One of these closes each tube port of a small acid valve. It must grip and seal the tube with finger force alone.

- **Datum:** the end face of the valve's arm, on the tube's axis.
- **Arm:** 7/16-20 UNF thread from 2 to 13 mm behind the datum; plain tip of Ø9.5 mm ahead of it. The mouth is Ø8.1 mm, with a 30° included flare 2.6 mm deep.
- **Tube:** PFA or PTFE, Ø6.35 mm, 0.8 mm wall. It passes through this part into the arm.
- **Load:** 10.9 N from line pressure at 65 °C, plus a 30 N tug.
- **Use:** the user must feel when it is tight, and must not be able to overdrive the seal.
- **Medium:** strong acids and solvents. No rubber, metal or grease.
- **Room:** Ø24 mm, under a swinging handle; 19 mm behind the datum to the valve's barrel.
- **Quantity:** 10,000 a year.

Thread, grip and seal go into one PFA moulding, because a loose ferrule would be a second piece to mould, and to lose at the bench. At 10,000 a year an unscrewing mould is worth its cost.

The ferrule is 2.5 mm long, tapering from Ø8.2 to Ø7.8 mm at the nose. It touches the flare 0.56 mm inside the mouth. The flare then curls it inwards, and the square edge of its Ø6.55 mm bore bites the tube. After 1.94 mm more, or 1.5 turns, the nut's floor meets the arm's end: a stop that can be felt. There 8 mm of thread is engaged. Grip on hot, undersize tube is the weak point and needs testing.

The cap is Ø15.4 × 15.5 mm, with 36 ribs up to 0.7 mm high for wet fingers. The same ribs keep the part from turning in the mould while the threaded spindle unscrews. They are tallest at the parting and fall away towards the open end, so that they draw. A gate pad sits at their ends, near the ferrule.

The model, in FreeCAD:

```python
"""Nut. Its open end is at z = 0 and the tube leaves at the top; when tight, the arm's end face is at z = 12."""

import FreeCAD as App
import Part
from FreeCAD import Vector
import math

DRAFT = math.tan(math.radians(0.5))  # on moulded walls and cores
EDGE = 0.3  # small rounds and lead-ins
TUBE_D = 6.35
SOCKET_D = TUBE_D + 0.2
THREAD_D = 11.11
NUT_D, NUT_L, NUT_R = 15.4, 15.5, 1.7
RIBS, RIB_H, RIB_L = 36, 0.7, 13.7
RIB_VEE, RIB_R = 1, 0.25
RIB_DRAFT = math.tan(math.radians(0.7))  # on top of the cap's, so that the flanks draw
PAD_W, PAD_L, PAD_H = 2.8, 2.2, 0.75  # gate pad across the ends of three ribs
ENTRY_D, ENTRY_L = 11.6, 2  # plain mouth ahead of the thread
CAP_T, FLOOR_R = 3.5, 0.5
FERRULE_L, FERRULE_D, NOSE_D, ROOT_R = 2.5, 8.2, 7.8, 0.15  # part of the nut

floor = NUT_L - CAP_T
nose = floor - FERRULE_L
axis = Vector(0, 0, 1)

# a rounded 60 degree vee, highest at the parting
sin60 = math.sin(math.radians(60))
vees = []
for down in (RIB_L, 0):
    z = RIB_L - down
    top = NUT_D / 2 + RIB_H - down * (DRAFT + RIB_DRAFT)
    back = top + RIB_R - 1.5 * RIB_VEE
    start = Vector(top - RIB_R / 2, RIB_R * sin60, z)
    end = Vector(top - RIB_R / 2, -RIB_R * sin60, z)
    flanks = Part.makePolygon([start, Vector(back, RIB_VEE * sin60, z), Vector(back, -RIB_VEE * sin60, z), end])
    tip = Part.Arc(end, Vector(top, 0, z), start).toShape()
    vees.append(Part.Wire(flanks.Edges + [tip]))
rib = Part.makeLoft(vees, True, True)

# cap, tube hole, ferrule, thread, entry
hole = (SOCKET_D / 2 + (NUT_L - nose) * DRAFT, NUT_L)
rim = (NUT_D / 2 - (NUT_L - RIB_L) * DRAFT, NUT_L)
half = [(ENTRY_D / 2, 0), (NUT_D / 2 - RIB_L * DRAFT, 0), (NUT_D / 2, RIB_L), rim,
        hole, (SOCKET_D / 2, nose), (NOSE_D / 2, nose), (FERRULE_D / 2, floor),
        (THREAD_D / 2, floor), (THREAD_D / 2, ENTRY_L), (ENTRY_D / 2, ENTRY_L - EDGE)]
profile = Part.makePolygon([Vector(x, 0, z) for x, z in half + half[:1]])
nut = Part.Face(profile).revolve(Vector(0, 0, 0), axis, 360)
for (r, z), radius in ((rim, NUT_R), (hole, EDGE), ((FERRULE_D / 2, floor), ROOT_R), ((THREAD_D / 2, floor), FLOOR_R)):
    edges = [e for e in nut.Edges if isinstance(e.Curve, Part.Circle)
             and abs(e.Curve.Radius - r) < 1e-4 and abs(e.Curve.Center.z - z) < 1e-4]
    nut = nut.makeFillet(radius, edges)

ribs = [rib.rotated(Vector(0, 0, 0), axis, i * 360 / RIBS) for i in range(RIBS)]
nut = nut.multiFuse(ribs).removeSplitter()

# gate pad
ends = []
for down in (0, PAD_L):
    inset = down * math.tan(math.radians(1))
    x, y, z = PAD_W / 2 - inset, PAD_H - inset, RIB_L - down
    ends.append(Part.makePolygon([Vector(u, NUT_D / 2 + v, z)
                                  for u, v in ((-x, -y), (x, -y), (x, y), (-x, y), (-x, -y))]))
pad = Part.makeLoft(ends, True, True)

result = nut.fuse(pad).removeSplitter()
Part.show(result)
```
